Design the link between a gear motor's shaft and the plywood disc that it turns. The shaft is 3 mm across, 2.5 mm over its flat, and ends 6 mm above a fixed steel plate, which is the datum and has a 3.5 mm hole round the shaft. On that plate two screw heads, 3.2 mm across and 1.3 mm high, sit 4.5 mm to each side of the axis. The disc is 3 mm thick with its underside 2.5 mm up, and will be bored to suit; a second plywood sheet lies on top of it. A tab through the disc comes within 9 mm of the axis. The part carries 38 g of head and card and 0.12 N m at stall, and the head must lift off for repair. Yearly need: 100.

A D-shaped hole in the plywood itself would crush at about 48 MPa. In brass the flat is 4.9 mm long at its edges and 3.9 mm in its middle, where the chamfered mouths cut deeper, and it sees about 33 MPa on average. Brass C360 also turns and broaches easily.

The neck is 5 mm across, which passes between the screw heads with 0.4 mm on each side. It is 2.5 mm long, so it stands on the steel plate, carries the head and sets the disc's height.

Above it a 12 × 3 mm flange fills the disc's thickness and is set in epoxy. At stall the glue round it carries 20 N on 90 mm², about 0.2 MPa.

The bore is 3.05 mm, 2.55 mm over the flat, and slides on by hand. It runs right through, so the broach can follow the drilled pilot. All rims have 0.3 mm chamfers.

CAD program (FreeCAD, mm):

```python
"""Hub."""

import FreeCAD as App
import Part
from FreeCAD import Vector

PLY = 3
SHAFT_D = 3
SHAFT_FLAT = 2.5
HUB_D, HUB_CHAMFER = 12, 0.3
NECK_D, NECK_L = 5, 2.5  # reaches down between the screw heads
HUB_L = NECK_L + PLY
HUB_PLAY = 0.05
HUB_BORE, HUB_FLAT = SHAFT_D + HUB_PLAY, SHAFT_FLAT + HUB_PLAY  # broached

mouth = HUB_BORE / 2 + HUB_CHAMFER
section = [
    (0, mouth),
    (mouth, 0),
    (NECK_D / 2 - HUB_CHAMFER, 0),
    (NECK_D / 2, HUB_CHAMFER),
    (NECK_D / 2, NECK_L),
    (HUB_D / 2 - HUB_CHAMFER, NECK_L),
    (HUB_D / 2, NECK_L + HUB_CHAMFER),
    (HUB_D / 2, HUB_L - HUB_CHAMFER),
    (HUB_D / 2 - HUB_CHAMFER, HUB_L),
    (mouth, HUB_L),
    (0, HUB_L - mouth),
]
outline = Part.makePolygon([Vector(x, 0, z) for x, z in section + section[:1]])
hub = Part.Face(outline).revolve(Vector(0, 0, 0), Vector(0, 0, 1), 360)

# for the 3 mm D shaft of the N20
bore = Part.makeCylinder(HUB_BORE / 2, HUB_L)
flat = Part.makeBox(HUB_BORE, HUB_BORE, HUB_L, Vector(-HUB_BORE / 2, HUB_FLAT - HUB_BORE / 2, 0))
hub = hub.cut(bore.cut(flat)).removeSplitter()

result = hub
Part.show(result)
```
